Seventy of these sheets make the 35 mm stator stack of a 4,000 rpm servo motor, 700,000 a year, and the stack is also the motor's painted outside. Around its axis, each sheet faces an eight-pole rotor of 38 mm and carries twelve needle-wound coils, with 0.27 mWb in each tooth. It lies between two brackets whose outline is an 83 mm circle with flats at 80 mm, a 51 mm wide flat on top and flutes of 5 mm radius, centred on an 89 mm circle every 30 degrees from 15 degrees, but none under the top flat; four M4 bolts pass on a 70 mm circle at 45 degrees, 3 mm dowels enter on a 72 mm circle left and right, and the winding insulators' pegs, 2.84 mm at the root, on a 67 mm circle above and below.

At 700,000 a year a progressive die is the only sensible tool, and 35 mm over 70 sheets gives 0.5 mm stock. M400-50A suits the 267 Hz that eight poles make at full speed.

The bore is 39 mm, for a gap of 0.5 mm. Teeth 5.5 mm wide carry 0.27 mWb at 1.4 T over the stack's length. The slots end 29.5 mm from the axis beside the teeth and 30.5 mm in their middle, which keeps about 4 mm of iron between each 4.5 mm bolt hole and the nearest slot. Their mouths are 2 mm wide, to let the winding needle in. Teeth stand in line with the flutes.

The outline is 0.2 mm inside the brackets' nominal one, because they are drafted castings. Dowel holes are 3.05 mm, close enough to centre the bore. A groove 0.6 mm deep underneath takes a weld seam that ties all the sheets to earth.

The part in build123d (millimetres):

```python
"""Stator lamination."""

import math
from build123d import *

FLATS = 80  # over the flats
BODY_D = 83
TOP_W = 51  # raised flat on top
TOP_EDGE_R = 1.2
FLUTE_R = 5
FLUTE_CIRCLE = 89
SHEET = 0.5
STACK_INSET = 0.2  # meets the drafted brackets
SEAM_GROOVE = (1.5, 0.6)  # radius, depth: underneath, for the laser seam that ties all sheets to earth
SLOTS = 12
HALF_PITCH = 180 / SLOTS
TOOTH_ANGLES = [HALF_PITCH * (2 * k + 1) for k in range(SLOTS)]
FLUTE_ANGLES = [a for a in TOOTH_ANGLES if abs(a - 90) > HALF_PITCH]
BORE_D = 39
TOOTH_W = 5.5
SHOE_R = 21  # back of the tooth's shoe
YOKE_R = 29.5  # floor of the slot
SLOT_MOUTH = 2
SLOT_CORNER = 0.5
PEG_CIRCLE = 67
PEG_HOLE = 3
TIE_CIRCLE = 70
TIE_ANGLES = (45, 135, 225, 315)
TIE_HOLE = 4.5
DOWEL_CIRCLE = 72
DOWEL_ANGLES = (0, 180)
DOWEL = (3, 10)
DOWEL_PLAY = 0.05


def tan(degrees):
    return math.tan(math.radians(degrees))


def polar(radius, degrees):
    return radius * math.cos(math.radians(degrees)), radius * math.sin(math.radians(degrees))


def on_circle(diameter, angles):
    return [polar(diameter / 2, a) for a in angles]


def half_section(points, plane=Plane.XY):
    """A closed outline. A point is (x, y), or (x, y, corner radius)."""
    with BuildSketch() as section:
        with BuildLine():
            Polyline([p[:2] for p in points], close=True)
        make_face()
        for p in points:
            if len(p) > 2:
                fillet(section.vertices().sort_by_distance((*p[:2], 0))[0], p[2])
    return plane * section.sketch


def top_flat(inset=0, low=0):
    """Section of the raised flat, from low upward."""
    with BuildSketch() as flat:
        add(strip((inset - TOP_W / 2, TOP_W / 2 - inset), low, FLATS / 2 - inset))
        if inset < TOP_EDGE_R:
            fillet(flat.vertices().group_by(Axis.Y)[-1], TOP_EDGE_R - inset)
    return flat.sketch


def body_outline(inset=0):
    """The fluted section that brackets and stack share."""
    with BuildSketch() as outline:
        Circle(BODY_D / 2 - inset)
        Rectangle(FLATS - 2 * inset, FLATS - 2 * inset, mode=Mode.INTERSECT)
        add(top_flat(inset))
        with Locations(*on_circle(FLUTE_CIRCLE, FLUTE_ANGLES)):
            Circle(FLUTE_R + inset, mode=Mode.SUBTRACT)
    return outline.sketch


def strip(span, low, high):
    with BuildSketch() as footprint:
        with Locations((span[0], low)):
            Rectangle(span[1] - span[0], high - low, align=Align.MIN)
    return footprint.sketch


def beside_tooth(radial, side):
    """A point given along and beside a tooth, in the frame of the slot next to it."""
    point = Vector(radial, side).rotate(Axis.Z, -HALF_PITCH)
    return point.X, point.Y


def slot_wall(inset, lip):
    """Corners of a slot, from one shoe round to the other."""
    side, floor = TOOTH_W / 2 + inset, YOKE_R - inset
    half = [beside_tooth(SHOE_R + inset, lip), beside_tooth(SHOE_R + inset, side), beside_tooth(floor, side)]
    return [*half, beside_tooth(floor, floor * tan(HALF_PITCH)), *[(x, -y) for x, y in half[::-1]]]


def slot_outline():
    wall = slot_wall(0, SHOE_R * tan(HALF_PITCH) - SLOT_MOUTH / 2 / math.cos(math.radians(HALF_PITCH)))
    inside = BORE_D / 2 - 1
    return half_section([(inside, wall[0][1]), wall[0], *[(*p, SLOT_CORNER) for p in wall[1:-1]], wall[-1], (inside, wall[-1][1])])


STACK_HOLES = [(TIE_HOLE, on_circle(TIE_CIRCLE, TIE_ANGLES)), (DOWEL[0] + DOWEL_PLAY, on_circle(DOWEL_CIRCLE, DOWEL_ANGLES)), (PEG_HOLE, on_circle(PEG_CIRCLE, (90, 270)))]

with BuildPart() as lamination:
    with BuildSketch():
        add(body_outline(STACK_INSET))
        Circle(BORE_D / 2, mode=Mode.SUBTRACT)
        with Locations((0, STACK_INSET - FLATS / 2 - SEAM_GROOVE[0] + SEAM_GROOVE[1])):
            Circle(SEAM_GROOVE[0], mode=Mode.SUBTRACT)
        with PolarLocations(0, SLOTS):
            add(slot_outline(), mode=Mode.SUBTRACT)
        for d, places in STACK_HOLES:
            with Locations(*places):
                Circle(d / 2, mode=Mode.SUBTRACT)
    extrude(amount=SHEET)

result = lamination.part
```
